Each fixed boom of a spraying drone ends in a fork that carries two folding rotor arms. We build 2,000 forks a year.

Take as datum the point where the two opened arms' axes cross, with X outward along the boom. The boom is an eight-sided tube, 38 x 30 mm with 5 mm corners, and ends at X = -33.3 mm. It has M5 threads above and below, 32.5 mm from its end on the middle line, and 14.5 mm from its end at 8.5 mm to each side.

The arms are 28 mm tubes at 45° to X. They swing on upright 5 mm pins at (-1.4, ±17.0), with 7 mm heads and M4 nuts. The hinge lugs are 34.4 mm high, with a 1 mm washer on each end.

Opened, each arm brings half of a threaded barrel, from 17 to 50 mm beyond its pin. The fork supplies the other half: 34 mm crest, 31.8 mm core, 8 mm pitch, 60° trapezoid. A sleeve screws over both. Each rotor lifts 50 N, 400 mm from its pin. Power leads pass from boom to arms. Expect spray and daily rinsing.

Both rotors together bend the middle of the boom's seat with 100 N x 349 mm = 35 N m. Half threads, cheeks and cable ways suit a moulding, and glass-filled nylon weighs half as much as cast aluminium.

The boom's seat is 50 mm long. With 0.6° of draft it would open by 0.5 mm on each side and the boom would bear only near one end. It is therefore moulded with stock and milled parallel. Spread over the seat, the moment then gives about 3 MPa.

The cheeks stand 37 mm apart: lug, two washers and 0.6 mm of play. They are 4.5 mm thick. The pin holes are reamed through both in one pass, so they line up, and the heads sink into 2 mm counterbores.

Each stub is a half shell in which the arm's tube lies. Its wall under the thread is 1.75 mm, all that the core diameter leaves. Pockets above and below break up the thick middle and leave ribs that thin from about 2 mm at the root to 1.8 mm at the surface.

CAD program (CadQuery, mm):

```python
"""Fork. The boom's seat is milled, so that its whole length bears the rotors' moment; the pins' holes are reamed in line."""

import math
import cadquery as cq

MOTOR_DIAGONAL = 1520
FORK_R = MOTOR_DIAGONAL / 2 * math.sin(math.radians(22.5)) * math.sqrt(2)  # where the axes of two arms cross
PIN_X, PIN_Y = 11, 13  # hinge pin: along its stub from that crossing, and beside the stub's axis
DRAFT = 0.6
M5_CLEAR = 5.5
BOOM_W = 38
BOOM_H = 30
BOOM_CORNER = 5
BOOM_WALL = 1.2
BOOM_FROM, BOOM_L = 100, 278
SCREW_PAIR = (-8.5, 8.5)
FORK_SCREWS = [(-32.5, 0), *[(-14.5, v) for v in SCREW_PAIR]]  # from the boom's outer end
SOCKET_WALL, SOCKET_L, SOCKET_PLAY = 3, 50, 0.05
SOCKET_CORNER, SOCKET_EDGE = 4.4, 5.2  # milled parallel; its corners stand off the boom's, to leave room for the cutter's radius
BOOM_END = BOOM_FROM + BOOM_L - FORK_R
ROOM_BACK, CHEEK_IN, CHEEK_OUT, CHEEK_WEB, LOBE_R = -17, 18.5, 23, 4.5, 12
BARREL_R, SPLIT_GAP = 18.4, 0.1
COLLAR_X, THREAD_X, STUB_END = 13, 17, 50  # from the hinge pin
COLLAR_R = 19.4
THREAD_D, THREAD_CORE, THREAD_PITCH, THREAD_ANGLE, RIDGE_CREST = 34, 31.8, 8, 60, 2.3
RIB_POCKET, RIB_T, RIB_FLOOR = (4.8, 7.8), 2.2, 9
PIN_D = 5
PIN_HEAD_D = 7
PIN_HEAD_H = 1.8
TUBE_D = 28
SLOPE = math.tan(math.radians(DRAFT))


def boom_points(grow=0.0):
    """The boom's eight-sided section, grown all round."""
    w, h = BOOM_W / 2 + grow, BOOM_H / 2 + grow
    c = BOOM_CORNER + grow * (2 - math.sqrt(2))
    return [(w, h - c), (w - c, h), (c - w, h), (-w, h - c), (-w, c - h), (c - w, -h), (w - c, -h), (w, c - h)]


def on_booms(points, angles):
    """Points given along and across a boom, on each of the booms."""
    turns = [(math.cos(math.radians(a)), math.sin(math.radians(a))) for a in angles]
    return [(u * c - v * s, u * s + v * c) for c, s in turns for u, v in points]


def helix_ridge(section, turns, pitch=THREAD_PITCH):
    """A right-hand thread about Z, one solid a turn; section: (radius, height) where it crosses +X at z = 0."""
    path = cq.Workplane(obj=cq.Wire.makeHelix(pitch, pitch, section[0][0]))
    one = cq.Workplane("XZ").polyline(section).close().sweep(path, isFrenet=True)
    return [one.translate((0, 0, k * pitch)) for k in turns]


def lock_thread(crest, width, foot):
    """The trapezoid of the arm's lock, for the barrel's ridge and the sleeve's groove alike."""
    half = width / 2 + (crest - foot) * math.tan(math.radians(THREAD_ANGLE / 2))
    return [(foot, -half), (crest, -width / 2), (crest, width / 2), (foot, half)]


def half_barrel(side):
    """Half of the threaded barrel that the sleeve screws on, along X from the hinge pin; side +1 is the fork's."""
    core, crest, length = THREAD_CORE / 2, THREAD_D / 2, STUB_END - THREAD_X
    barrel = cq.Workplane().circle(core).extrude(length + 4 * THREAD_PITCH).rotate((0, 0, 0), (0, 0, 1), 100)
    for turn in helix_ridge(lock_thread(crest, RIDGE_CREST, core - 0.3), range(1, 7)):
        barrel = barrel.union(turn)
    start = THREAD_PITCH * 2
    keep = [(0, start), (crest + 1, start), (crest + 1, start + length - 3), (core - 0.4, start + length), (0, start + length)]
    envelope = cq.Workplane("XZ").polyline(keep).close().revolve(360, (0, 0, 0), (0, 1, 0))
    barrel = (
        barrel.intersect(envelope.rotate((0, 0, 0), (0, 0, 1), 100))
        .intersect(cq.Workplane(origin=(side * (SPLIT_GAP + 25), 0, 0)).box(50, 60, 200))
    )
    place = cq.Plane.named("YZ", (THREAD_X - 2 * THREAD_PITCH, 0, 0)).location
    return cq.Workplane(obj=barrel.val().moved(place))


STUB = -45  # turn of the right-hand stub in the fork's frame; the left one is this turned over
FORK_PINS = on_booms([(PIN_X, -PIN_Y)], [STUB])
FORK_PINS.append((FORK_PINS[0][0], -FORK_PINS[0][1]))


def fork_room():
    """The side core between the right-hand cheeks, which also forms the stub's hollow."""
    reach = 70
    gap = [(0, CHEEK_IN - 0.17), (-reach, CHEEK_IN - 0.17 + reach * SLOPE), (-reach, 0.17 - CHEEK_IN - reach * SLOPE), (0, 0.17 - CHEEK_IN)]
    plan = [(ROOM_BACK, 0), (ROOM_BACK - reach * SLOPE * 2, -reach), (reach, -reach), (SPLIT_GAP * math.sqrt(2), 0)]
    hollow = (
        cq.Workplane()
        .cylinder(reach + 30, TUBE_D / 2 + 0.15)
        .rotate((0, 0, 0), (0, 1, 0), 90)
        .translate((reach / 2, 0, 0))
        .rotate((0, 0, 0), (0, 0, 1), STUB)
    )
    return (
        cq.Workplane("YZ").polyline(gap).close().extrude(reach, both=True)
        .intersect(cq.Workplane().polyline(plan).close().extrude(reach, both=True))
        .union(hollow)
    )


def socket_section():
    """The boom's seat, which bears on its four broad faces."""
    w, h, c = BOOM_W / 2 + SOCKET_PLAY, BOOM_H / 2 + SOCKET_PLAY, SOCKET_CORNER
    half = [(w, h - c), (w - c, h), (c - w, h), (-w, h - c)]
    return cq.Sketch().polygon(half + [(-u, -v) for u, v in half] + half[:1]).vertices().fillet(SOCKET_EDGE)


def fork_half():
    """The right-hand cheeks with their stub, hollowed by the side core."""
    collar, side = PIN_X + COLLAR_X, BOOM_W / 2 + SOCKET_WALL
    cheek = [(ROOM_BACK - 3, 2), (ROOM_BACK - 3, 0.2 - side)] + on_booms(
        [(PIN_X - LOBE_R / 2, -PIN_Y - LOBE_R), (PIN_X + LOBE_R / 2, -PIN_Y - LOBE_R), (collar, -PIN_Y - LOBE_R / 2),
         (collar, CHEEK_WEB), (CHEEK_WEB - 3, CHEEK_WEB)], [STUB])
    plan = (
        cq.Sketch()
        .polygon(cheek + cheek[:1])
        .vertices(cq.selectors.BoxSelector((-100, -100, -1), (100, -side - 1, 1)))
        .fillet(LOBE_R - 3)
    )
    rise = [(0, 0), (0, BARREL_R), (collar, BARREL_R), (collar + 0.6, COLLAR_R), (PIN_X + THREAD_X - 0.1, COLLAR_R), (PIN_X + THREAD_X, THREAD_CORE / 2), (PIN_X + THREAD_X, 0)]
    stub = (
        cq.Workplane().polyline(rise).close().revolve(360, (0, 0, 0), (1, 0, 0))
        .intersect(cq.Workplane(origin=(0, SPLIT_GAP + 50, 0)).box(200, 100, 100))
        .union(half_barrel(1).translate((PIN_X, 0, 0)))
    )
    return (
        cq.Workplane().placeSketch(plan).extrude(CHEEK_OUT, taper=DRAFT)
        .mirror("XY", union=True)
        .union(stub.rotate((0, 0, 0), (0, 0, 1), STUB))
        .intersect(cq.Workplane(origin=(0, -100, 0)).box(200, 200, 200))
        .cut(fork_room())
    )


def rib_pockets():
    """The pockets between the ribs, above and below the boom's end."""
    spread = CHEEK_OUT * math.tan(math.radians(1))
    floor = cq.Sketch().rect(*RIB_POCKET).vertices().fillet(0.8)
    mouth = cq.Sketch().rect(*[size + 2 * spread for size in RIB_POCKET]).vertices().fillet(0.8 + spread)
    pocket = (
        cq.Workplane(origin=(0, 0, RIB_FLOOR))
        .placeSketch(floor, mouth.moved(cq.Location((0, 0, CHEEK_OUT))))
        .loft()
        .mirror("XY", union=True)
        .val()
    )
    pockets = (
        cq.Workplane(origin=((BOOM_END + ROOM_BACK - 2.5) / 2, 0, 0))
        .rarray(RIB_POCKET[0] + RIB_T, RIB_POCKET[1] + RIB_T, 2, 4)
        .eachpoint(lambda loc: pocket.moved(loc))
    )
    return cq.Workplane().union(pockets).cut(
        cq.Workplane("YZ").polyline(boom_points(1.2)).close().extrude(SOCKET_L, both=True)
    )


def fork_moulding():
    """X runs along the boom; the origin is where the stubs' axes cross. Each stub is half a threaded barrel."""
    back = BOOM_END - SOCKET_L
    side, lean = BOOM_W / 2 + SOCKET_WALL, CHEEK_OUT * SLOPE * 1.5
    half = fork_half()
    ramp = [(BOOM_END - 3, BOOM_H / 2 + SOCKET_WALL), (ROOM_BACK - 2, CHEEK_OUT)]
    ramp += [(x, -z) for x, z in ramp[::-1]]
    flank = [(side - lean, CHEEK_OUT + 1), (side, 0), (side - lean, -CHEEK_OUT - 1)]
    flank += [(-y, z) for y, z in flank[::-1]]
    # the cables' way behind the socket
    way = (
        cq.Workplane("YZ", origin=(BOOM_END, 0, 0))
        .polyline(boom_points(-BOOM_WALL)).close()
        .extrude(ROOM_BACK + 1 - BOOM_END, taper=1)
    )
    screws = (
        cq.Workplane(origin=(BOOM_END, 0, 0))
        .pushPoints(FORK_SCREWS).circle(M5_CLEAR / 2)
        .extrude(2 * CHEEK_OUT, both=True)
    )
    heads = (
        cq.Workplane(origin=(0, 0, CHEEK_OUT))
        .pushPoints(FORK_PINS).circle(PIN_HEAD_D / 2 + 0.2)
        .extrude(-(PIN_HEAD_H + 0.2))
    )
    return (
        cq.Workplane("YZ", origin=(back, 0, 0))
        .polyline(boom_points(SOCKET_WALL)).close()
        .extrude(ROOM_BACK - 1 - back)
        .union(cq.Workplane("XZ").polyline(ramp).close().extrude(side, both=True))
        .intersect(cq.Workplane("YZ").polyline(flank).close().extrude(2 * SOCKET_L, both=True))
        .union(half)
        .union(half.rotate((0, 0, 0), (1, 0, 0), 180))
        .cut(way)
        .cut(rib_pockets())
        .cut(screws)
        .cut(heads)
    )


seat = cq.Workplane("YZ", origin=(BOOM_END, 0, 0)).placeSketch(socket_section()).extrude(-SOCKET_L)
pins = cq.Workplane().pushPoints(FORK_PINS).circle(PIN_D / 2).extrude(2 * CHEEK_OUT, both=True)

result = fork_moulding().cut(seat).cut(pins)
```
